Two heavy cylinders of 180 mm diameter lie on the aluminium deck of an underwater vehicle: a stainless motor with its pump, 90 kg together, and an aluminium electronics housing. Each rests on two of these supports, with its axis 105 mm above the deck. From above, a cap closes over the cylinder; it ends 1 mm above the axis, and two M8 screws run down from it, 109 mm either side of the axis, into threads in the deck. The most heavily loaded support takes 1.7 kN when the vehicle is snatched from the sea. Metal of the cylinders must not touch the deck, or it corrodes. We need 24 a year.

Insulation from the deck decides the material; the metal cap above has to rely on its anodising. HDPE takes up almost no water, doesn't corrode and is soft enough not to scratch an anodised housing. Its strength suffices: 1.7 kN on 180 x 30 mm is 0.3 MPa.

I mill it from 30 mm plate. At 24 a year a mould wouldn't pay, and the outline is one flat contour.

The body is 240 mm wide and 104 mm high with a half-round seat of 90 mm radius. At its lowest point 15 mm of plastic remains under the cylinder. The top stops 1 mm below the axis, so a 2 mm gap to the cap stays open and the screws clamp the cylinder rather than the two pieces on each other.

The 9 mm screw holes run the full height. They keep 14.5 mm of plastic toward the cylinder and 6.5 mm toward the outside.

The model, in FreeCAD:

```python
"""Saddle. The origin lies on the cylinder's axis, in one face of the plate; y points up and z along the axis, so STBD is the way down to the deck."""

import FreeCAD as App
import Part
from FreeCAD import Vector

STBD = Vector(0, -1, 0)
SIDES = (-1, 1)  # either side of the cylinder's axis, along x
CLEAR = {3: 3.4, 4: 4.5, 5: 5.5, 6: 6.6, 8: 9, 10: 11, 12: 13.5, 20: 20.5}

CAN_D = 180
CAN_RISE = 105
SADDLE_T = 30
SADDLE_W = 240
SADDLE_BOLT = 109
SADDLE_GAP = 2

saddle = Part.makeBox(SADDLE_W, CAN_RISE - SADDLE_GAP / 2, SADDLE_T, Vector(-SADDLE_W / 2, -CAN_RISE, 0))
saddle = saddle.cut(Part.makeCylinder(CAN_D / 2, SADDLE_T))

for s in SIDES:
    at = Vector(s * SADDLE_BOLT, -SADDLE_GAP / 2, SADDLE_T / 2)
    saddle = saddle.cut(Part.makeCylinder(CLEAR[8] / 2, CAN_RISE - SADDLE_GAP / 2, at, STBD))

result = saddle
Part.show(result)
```
